Hotel guests' drinks sometimes leak in a delivery robot's load compartment. A loose tray on the compartment's floor should catch half a litre on the level and go into a dishwasher.

The compartment floor, from the robot's upright axis: 251 mm wide at the axis, each side closing by 1° toward the back; flat back wall 93.5 mm behind; front edge an arc of 180.5 mm radius. The floor runs into the sides with a radius that grows from 10 mm at the back to 14 mm at the front, and into the back wall with one of 5.5 mm. Four screw heads, 7.6 mm across and 2.2 mm high, stand on the floor 90 mm to either side, at 96 mm ahead and 50 mm behind.

The tray carries the whole payload, 10 kg, anywhere on it. It leaves by the front, through a doorway 262 mm wide, lifted over a sill that stands 5.5 mm above the compartment floor. Parcels are lifted over its rim, so the rim may stand 20 mm above the floor at most. 3,000 a year.

Hot water, detergent and spilt drinks point to polypropylene, and the outline to a moulding.

The tray follows the compartment with 0.8 mm of play at the rim. Its sides lean out by 30°, which frees it from the mould, clears the rounded corners below and leaves nothing steep to scrub. Inside it is 12 mm deep over some 58,000 mm², so it holds about 0.7 litres to the brim.

The screw heads rule out a flat base. Seven ribs, 3 mm high, carry the tray 0.8 mm clear of them. At a 35 mm pitch the ribs fall 70 and 105 mm from the middle, so the heads at 90 mm lie between them. The same pitch keeps the 2 mm floor's span short under a 10 kg parcel.

The ribs follow the tray's curved front, because its underside runs to 172 mm ahead of the axis. If they all ended at 122 mm, a parcel on the front 50 mm would tip the tray by about 3.5°, until its front edge met the floor. So the middle three run to 165 mm ahead of the axis, the next two to 152 mm and the outer two to 130 mm, each at most 7 mm short of the underside's edge. Their flanks have 0.5° of draft each to leave the mould cleanly.

The rim ends 17 mm above the compartment floor.

The part in FreeCAD (millimetres):

```python
"""Drip tray. Catches what is spilt, and lifts out to be washed; its ribs keep it off the bin's screws"""

import math
import FreeCAD as App
import Part
from FreeCAD import Vector

DRAFT = 1
BIN_HALF = 130
BIN_BACK = 96
BIN_R = 180.5
BIN_WALL = 2.5
TRAY_H, TRAY_WALL, TRAY_FLARE, TRAY_PLAY, TRAY_RIB, TRAY_RIB_PITCH = 14, 2, 30, 0.8, (1.2, 78, 3), 35  # rib: width, reach behind the axis, height
TRAY_RIB_FRONTS = (165, 165, 152, 130)  # reach ahead of the axis, from the middle rib outward


def cos(degrees):
    return math.cos(math.radians(degrees))


def sin(degrees):
    return math.sin(math.radians(degrees))


def tan(degrees):
    return math.tan(math.radians(degrees))


def tray_outline(inset, z):
    """The inside of the bin, seen from above."""
    back, r = BIN_BACK - BIN_WALL - inset, BIN_R - inset
    corner = 13 - inset
    side = Vector(cos(DRAFT), sin(DRAFT), 0)  # square to the right side, outward
    reach = (BIN_HALF - 2 - BIN_WALL - inset) * cos(DRAFT) - corner  # from the axis to the line of the corners' centres

    y = back - corner
    back_centre = Vector((reach - y * sin(DRAFT)) / cos(DRAFT), y, 0)
    along = math.sqrt((r - corner) ** 2 - reach ** 2)
    front_centre = side * reach + Vector(sin(DRAFT), -cos(DRAFT), 0) * along

    half = []
    for centre, start, end in (
        (back_centre, Vector(0, 1, 0), side),
        (front_centre, side, front_centre * (1 / (r - corner))),
    ):
        middle = (start + end).normalize()
        half += [centre + d * corner + Vector(0, 0, z) for d in (start, middle, end)]
    p = both_sides(half)
    return Part.Wire([
        Part.Arc(p[0], p[1], p[2]).toShape(),
        Part.LineSegment(p[2], p[3]).toShape(),
        Part.Arc(p[3], p[4], p[5]).toShape(),
        Part.Arc(p[5], Vector(0, -r, z), p[6]).toShape(),
        Part.Arc(p[6], p[7], p[8]).toShape(),
        Part.LineSegment(p[8], p[9]).toShape(),
        Part.Arc(p[9], p[10], p[11]).toShape(),
        Part.LineSegment(p[11], p[0]).toShape(),
    ])


def tray_form(inset=0):
    outlines = [
        tray_outline(TRAY_PLAY + inset / cos(TRAY_FLARE) + (TRAY_H - z) * tan(TRAY_FLARE), TRAY_RIB[2] + z)
        for z in (inset, TRAY_H)
    ]
    form = Part.makeLoft(outlines, True, True)
    bottom = [e for e in form.Edges if e.CenterOfMass.z < TRAY_RIB[2] + inset + 0.01]
    return form.makeFillet(3 - inset, bottom)


def both_sides(half):
    """An outline from its right half."""
    return [*half, *(Vector(-p.x, p.y, p.z) for p in half[::-1])]


def rib_outline(x, front, grow, z):
    width, back, _ = TRAY_RIB
    half = [Vector(width / 2 + grow, back + grow, z), Vector(width / 2 + grow, -front - grow, z)]
    points = [p + Vector(x, 0, 0) for p in both_sides(half)]
    return Part.makePolygon(points + points[:1])


tray = tray_form().cut(tray_form(TRAY_WALL))

rib_height = TRAY_RIB[2] + TRAY_WALL / 2
ribs = []
for k in range(-3, 4):
    x, front = k * TRAY_RIB_PITCH, TRAY_RIB_FRONTS[abs(k)]
    # widens upward, and ends within the tray's floor
    ribs.append(Part.makeLoft([
        rib_outline(x, front, 0, 0),
        rib_outline(x, front, rib_height * tan(DRAFT / 2), rib_height),
    ], True, True))

result = tray.multiFuse(ribs)
Part.show(result)
```
